The lower end of a sampler's tower holds a motor, plugs and the tied end of a cable conduit. They need a guard against splashes and fingers that comes off with the conduit still in place.

Axes are the tower's: x right, y back, z up.

- Foot: a plastic block from x -49, y 0 to 52, top at z 22. Its back has M3 threads at z 16.5, x -21 and -5.
- Column: closes the right side from x 24.05.
- Arm: 48 wide, runs through the foot. The tower slides along y on its two bars, whose tops lie at z 11 and must stay free.
- Upper cover: starts at z 54, its left face at x -30. At the back it also closes the part right of x 2.3, down to the foot.
- Conduit: 13 mm across, rising at x -39.5, y 26.
- Behind the tower, a fixed wall allows nothing beyond y 56.

Hands brush past it daily.

The guard has to slide on from the left, past a conduit that is already tied. So it is a band open to the right: a left wall, a front leg that ends at x 23.75, just short of the column, and a back leg that ends at x 2 beside the cover.

A small lid at z 54 closes the ledge left of the cover. Its slot, 13.4 wide, opens to the right, so the conduit enters sideways. But past the conduit the slot stays open as far as the cover, 3 mm at the narrowest, and 1 mm slits run along the lid's front and back. Splashes from above would get in there. So a pad of closed-cell foam, 20 x 53 x 3 mm, is stuck on the lid, with a 12 mm hole for the conduit and a slit from the hole to the right, through which the conduit passes when the band slides on or off. The pad stands 1 mm past the lid's right end. The cover is only 0.2 mm from that end, so it squeezes the pad by 0.8 mm. The program draws the sheet alone.

Stainless 304 sheet, 1 mm, needs no paint that hands would wear off. It is cut flat on the laser. The lid is bent first and then the two legs, with reliefs where three faces meet. Tumbling takes off the sharp edges.

A lap from the back leg hangs 10.5 mm down over the foot, and two M3 button screws hold it there. Their heads end at y 54.65, inside the limit of 56.

The band needs play where it slides in. Foot and cover stand 32 mm apart, so with legs 32 mm high, and a front leg that ends right on the column, the least excess would jam it. Both legs therefore end at z 53.7, and the front leg at x 23.75. That leaves 0.3 mm under the cover and 0.3 mm before the column.

The part in CadQuery (millimetres):

```python
"""Foot band."""

import cadquery as cq

CLEAR = {2.5: 2.9, 3: 3.4, 4: 4.5, 5: 5.5, 6: 6.6}
ARM_W = 48
BAR_Z = (-18, 11)
TOWER_D = 52
SLIDE_PLAY = 0.05  # between the column and the arm's side
CHEEK_X = ARM_W / 2 + SLIDE_PLAY
FOOT_Z = (-29, 22)
COLUMN_SCREW_Z = (-25, 16.5)
BAND_X, BAND_TOP, COVER_X, SHEET = -50, 54, -30, 1
BAND_END = 2  # where the band meets the cover at the back
BAND_PLAY = 0.3  # between the legs and the cover above, and before the column
BAND_SCREW_X = (-21, -5)
CONDUIT_D = 13
CONDUIT_AT = (-39.5, 26)


def block(x, y, z):
    size = (max(x) - min(x), max(y) - min(y), max(z) - min(z))
    return cq.Workplane("XY", origin=(min(x), min(y), min(z))).box(*size, centered=False)


BAND_SCREWS = [(x, COLUMN_SCREW_Z[1]) for x in BAND_SCREW_X]

back, (x, y) = TOWER_D + SHEET, CONDUIT_AT
leg_end = CHEEK_X - BAND_PLAY

legs = (
    cq.Workplane("XY", origin=(0, 0, FOOT_Z[1]))
    .polyline([
        (BAND_END, back), (BAND_X, back), (BAND_X, 0), (leg_end, 0),
        (leg_end, SHEET), (BAND_X + SHEET, SHEET), (BAND_X + SHEET, back - SHEET), (BAND_END, back - SHEET),
    ])
    .close()
    .extrude(BAND_TOP - BAND_PLAY - FOOT_Z[1])
    .edges("|Z").edges(">>X[1]").fillet(SHEET)
    .edges("|Z").edges("<X").fillet(2 * SHEET)
)

top = (
    cq.Workplane("XZ", origin=(0, 2 * SHEET, 0))
    .polyline([
        (COVER_X - 0.2, BAND_TOP), (BAND_X, BAND_TOP), (BAND_X, FOOT_Z[1]),
        (BAND_X + SHEET, FOOT_Z[1]), (BAND_X + SHEET, BAND_TOP - SHEET), (COVER_X - 0.2, BAND_TOP - SHEET),
    ])
    .close()
    .extrude(-(back - 4 * SHEET))
    .edges("|Y").edges(">>Z[-2]").edges("<X").fillet(SHEET)
    .edges("|Y").edges(">Z").edges("<X").fillet(2 * SHEET)
)

# the conduit enters here; a foam pad on the lid closes what stays open
conduit = (
    cq.Workplane("XY", origin=(x + CONDUIT_D, y, BAND_TOP))
    .slot2D(3 * CONDUIT_D + 0.4, CONDUIT_D + 0.4)
    .extrude(-SHEET)
)

screws = (
    cq.Workplane("XZ", origin=(0, back, 0))
    .pushPoints(BAND_SCREWS)
    .circle(CLEAR[3] / 2)
    .extrude(SHEET)
)

band = (
    legs
    .cut(block((BAND_X, BAND_X + 2 * SHEET + 0.3), (0, back), (BAND_TOP - 2 * SHEET, BAND_TOP)))  # corner reliefs
    .union(top)
    .cut(conduit)
    .union(block((BAND_SCREW_X[0] - 7, BAND_SCREW_X[1] + 7), (TOWER_D, back), (BAR_Z[1] + 0.5, FOOT_Z[1])))  # lap on the foot's back
    .cut(screws)
)

result = band
```
